We need a cover for the left side of a robot's upper arm, over the elbow joint. Behind it a cable loop opens and closes round the joint.

Measure from the elbow's axis, x forward and z along the arm away from the shoulder, and from the arm's middle plane. All in millimetres.
- The machined rim lies 59.5 from the middle plane. The casting's skin meets it in an arc of about 50 radius round the axis. At z = -125 it runs from x = -59 to 33. The cover should carry that skin on.
- At z = -125 it butts against a second cover, which is hollow behind its edge. The joint should look like a fine line.
- M3 threads (x, z): (-54, -116), (28, -116), (-46, -30), (35, -74), (40, 7).
- The loop reaches 80 from the middle plane. Stay within 104.

No moulding mark may show from outside. White, indoors, 1,500 arms a year.

Moulded PC-ABS gives this domed shape in white without painting. With a 2.5 mm wall and a crown about 92 to 94.5 mm from the middle plane, the inside of the crown stands about 9.5 to 12 mm beyond the cable loop. The flanks come much closer, so the loop's movement has to be tested there.

The end toward the second cover stays open. A wall there would do nothing, since the neighbour closes the space. At the rim the edge stops 0.1 mm short of the seam line, and its draft of 0.6° leans it back to about 0.45 mm at the crown. If the neighbour does the same, the gap grows from 0.2 mm at the rim to about 0.9 mm at the crown. That is still a narrow line, but not an even one.

The gate must not show. I add a small web across the front corner of the open end, and feed the mould there. It is 1.5 mm thick at the rim, and its draft brings it to about 2.4 mm at the top, where it ends against the skin. Its mark then lies in the neighbour's hollow.

Five wells, 6.2 mm wide, sink the screw heads. They stand close to the leaning flanks, where a round well would leave a feather edge. So each well opens through the flank, and ends where the plastic beside it is still 0.6 mm thick. Bosses with 1.5 mm walls carry the screws down to the rim.

The melt parts round each well and meets again behind it, which leaves a weld line in the skin. On a smooth white face these lines would show, so I have the mould's outer face spark-eroded to a fine grain, VDI 3400 Ref 30. The skin leans by 9° or more even at the rim, so it leaves this grain without scuffing. The wells lean by only 1° and the open end by 0.6°, so those faces stay smooth. I ask the second cover's designer for the same grain, or a matt face would meet a shiny one at the seam. The first mouldings must prove that the grain hides the weld lines, and that no sink mark shows over the thick end of the web. The model names the grain in a note and doesn't draw it.

The model, in CadQuery:

```python
"""Left arm cover.

Z is measured from the shoulder's axis, so the elbow's axis lies at z = 305. Y points to the left from the arm's middle plane.
The outer skin is grained in the mould to VDI 3400 Ref 30, which isn't drawn; the wells and the open end stay smooth.
"""

import math
import cadquery as cq

LEFT, RIGHT = 1, -1
ARM_LENGTH = 305
DRAFT = 1.5
BUTT_GAP = 0.2  # between two covers, at the rim
COVER_END_DRAFT = 0.6
CLEARANCE = 3.4
CAP_HEAD = 5.5  # ISO 4762, M3
J3_FLANGE_CIRCLE = 81
ARM_SKIN = (
    (0, -54, 54, 44, 2, 12),
    (42, -55, 49, 42, 2.3, 7),
    (75, -57, 42, 46, 2.1, 3.6),
    (103, -59, 38, 65, 2.1, 3),
    (135, -61, 35, 83, 2.8, 4.4),
    (200, -63, 38, 94.5, 2.8, 5.2),
    (260, -56, 48, 94, 2.1, 5.8),
    (305, -53, 53, 92, 2, 6.5),
)
ARM_RIM = 59.5
ARM_COVER_SEAM = 180
ARM_COVER_SCREWS = ((-54, 189), (28, 189), (-46, 275), (35, 231))
GATE_WEB, GATE_WEB_DRAFT = 26, 4  # inner edge of the web in an arm cover's open end, which takes the gate
COVER_WALL = 2.5
BOSS_WALL = 1.5
HEAD_PLAY = 0.7
WELL_LAND = 0.6  # where an arm cover's flank gets this thin beside a screw's well, the well opens through it


def polar(radius, angle):
    return radius * math.cos(math.radians(angle)), radius * math.sin(math.radians(angle))


def between(keys, values, key):
    """The point for key, on straight lines through the values."""
    i = min(max(sum(k <= key for k in keys), 1), len(keys) - 1)
    share = (key - keys[i - 1]) / (keys[i] - keys[i - 1])
    return [a + (b - a) * share for a, b in zip(values[i - 1], values[i])]


def skin_quarter(back, front, half, p, q):
    """A quarter of a superellipse, leaning in by the draft from the parting at y = 0."""
    deep, lean = (front - back) / 2, math.tan(math.radians(DRAFT))
    turns = [math.pi / 8 * (1 - math.cos(k * math.pi / 200)) ** 2 for k in range(201)]
    widths = [half * math.sin(t) ** (2 / q) for t in turns]
    return [((deep - lean * y) * max(math.cos(t), 0) ** (2 / p), y) for t, y in zip(turns, widths)]


def round_end_quarter(meridian, height):
    """A quarter of the section at height through the body that the meridian sweeps about Y."""
    deep, keys = math.sqrt(meridian[0][0] ** 2 - height**2), [-radius for radius, _ in meridian]
    steps = [deep * math.cos(k * math.pi / 400) for k in range(1, 201)]
    return [(deep, 0), *((x, between(keys, meridian, -math.hypot(x, height))[1]) for x in steps)]


def skin_section(z, mid, fine):
    deep, half = fine[0][0], fine[-1][1]
    run = [0]
    for a, b in zip(fine, fine[1:]):
        run.append(run[-1] + math.hypot((a[0] - b[0]) / deep, (a[1] - b[1]) / half))
    quarter = [between(run, fine, k * run[-1] / 8) for k in range(8)]
    dx, dy = (20 * (b - a) for a, b in zip(fine[0], between(run, fine, run[-1] / 160)))
    flank = [*quarter, (0, half), *((-x, y) for x, y in reversed(quarter))]
    return cq.Wire.assembleEdges([
        cq.Edge.makeSpline(
            [cq.Vector(mid + side * x, side * y, z) for x, y in flank],
            tangents=[cq.Vector(side * dx, side * rise * dy, 0) for rise in (1, -1)],
            parameters=list(range(len(flank))),
            scale=False,
        )
        for side in (LEFT, RIGHT)
    ])


def skin_row(rows, z):
    """The row at z, on curves that pass through the given rows without overshoot."""
    z = min(max(z, rows[0][0]), rows[-1][0])
    rates = [[(v - u) / (b[0] - a[0]) for u, v in zip(a, b)] for a, b in zip(rows, rows[1:])]
    slopes = [rates[0], *([2 * p * q / (p + q) if p * q > 0 else 0 for p, q in zip(a, b)] for a, b in zip(rates, rates[1:])), rates[-1]]
    k = min(sum(row[0] <= z for row in rows), len(rates)) - 1
    h = rows[k + 1][0] - rows[k][0]
    t = (z - rows[k][0]) / h
    weights = ((1 + 2 * t) * (1 - t) ** 2, t * t * (3 - 2 * t), t * (1 - t) ** 2 * h, t * t * (t - 1) * h)
    return [sum(w * v for w, v in zip(weights, values)) for values in zip(rows[k], rows[k + 1], slopes[k], slopes[k + 1])]


def arm_skin(wall=0):
    """The arm's outer body, or the room that lies wall inside it. A round end is a barrel about Y."""

    def inset(z):
        row, below, above = (skin_row(ARM_SKIN, z + dz) for dz in (0, -1, 1))
        return [z, *(row[i] + inward * wall * math.hypot(1, (above[i] - below[i]) / 2) for i, inward in ((1, 1), (2, -1), (3, -1))), *row[4:]]

    def barrel(row, outward):
        heights = [polar(row[2], angle)[1] for angle in (12, 24, 35, 46, 56, 64, 70, 74, 77, 79.5, 82, 84.5, 87)]
        return [skin_section(row[0] + outward * height, 0, round_end_quarter(skin_quarter(*row[1:]), height)) for height in heights]

    count = round(ARM_LENGTH / 13)
    laid = [inset(ARM_LENGTH * k / count) for k in range(count + 1)]
    sections = [skin_section(row[0], (row[1] + row[2]) / 2, skin_quarter(*row[1:])) for row in laid]
    return cq.Workplane(obj=cq.Solid.makeLoft(barrel(laid[0], -1)[::-1] + sections + barrel(laid[-1], 1)))


FAR = 400


def turned(x, z, profile):
    """A body of revolution that stands on the rim at x, z, through (diameter, height) corners."""
    return (
        cq.Workplane("XY", origin=(x, ARM_RIM, z))
        .polyline([(d / 2, height) for d, height in profile])
        .close()
        .revolve(360, (0, 0, 0), (0, 1, 0))
    )


def flared(plane, x0, x1, y0, y1, height, draft):
    """A block that widens by the draft on all four sides."""
    grow = 2 * height * math.tan(math.radians(draft))
    return (
        cq.Workplane(plane)
        .center((x0 + x1) / 2, (y0 + y1) / 2)
        .rect(x1 - x0, y1 - y0)
        .workplane(offset=height)
        .rect(x1 - x0 + grow, y1 - y0 + grow)
        .loft(ruled=True)
    )


def cover_zone(rim, start, end=FAR, draft=COVER_END_DRAFT):
    """All that lies beyond a cover's rim, between its two drafted ends."""
    lean = 50 * math.tan(math.radians(draft))
    return (
        cq.Workplane("YZ")
        .polyline([(rim, start), (rim + 50, start + lean), (rim + 50, end - lean), (rim, end)])
        .close()
        .extrude(FAR / 2, both=True)
    )


def well_mouth(outer, x, z, width):
    """Opens a screw's well through the leaning flank beside it, which then ends in a land."""
    way = math.copysign(1, x)
    beside = x + way * (width / 2 + WELL_LAND)
    line = cq.Edge.makeLine(cq.Vector(beside, ARM_RIM - 1, z), cq.Vector(beside, ARM_RIM + 50, z))
    lip = round(max(end.Y for end in line.intersect(outer.val()).Vertices()) - ARM_RIM, 1)
    plane = cq.Plane((x, ARM_RIM + lip, z), (way, 0, 0), (0, 1, 0))
    return flared(plane, 0, 2 * width, -width / 2, width / 2, 40, 1)


start = ARM_COVER_SEAM + BUTT_GAP / 2
zone = cover_zone(ARM_RIM, start)
outer = arm_skin().intersect(zone)
room = arm_skin(COVER_WALL).intersect(zone)

# Each screw is sunk into a boss of its own, and its well has a mouth in the flank
in_journal = polar(J3_FLANGE_CIRCLE / 2, 10)
screws = [*ARM_COVER_SCREWS, (in_journal[0], ARM_LENGTH + in_journal[1])]
height, sink = 40, CAP_HEAD + HEAD_PLAY
flare = 2 * height * math.tan(math.radians(1))
well = [(0, -1), (CLEARANCE, -1), (CLEARANCE, COVER_WALL), (sink, COVER_WALL), (sink + flare, height), (0, height)]
boss = [(0, -1), (sink + 2 * BOSS_WALL, -1), (sink + 2 * BOSS_WALL + flare, height), (0, height)]

body = outer
for x, z in screws:
    body = body.cut(turned(x, z, well)).cut(well_mouth(outer, x, z, sink))
    room = room.cut(turned(x, z, boss))

rim_plane = cq.Plane((0, ARM_RIM, 0), (1, 0, 0), (0, 1, 0))  # its y points down the arm
web = flared(rim_plane, GATE_WEB, FAR, -(start + BOSS_WALL), 0, 40, GATE_WEB_DRAFT)

result = body.cut(room.cut(web))
```
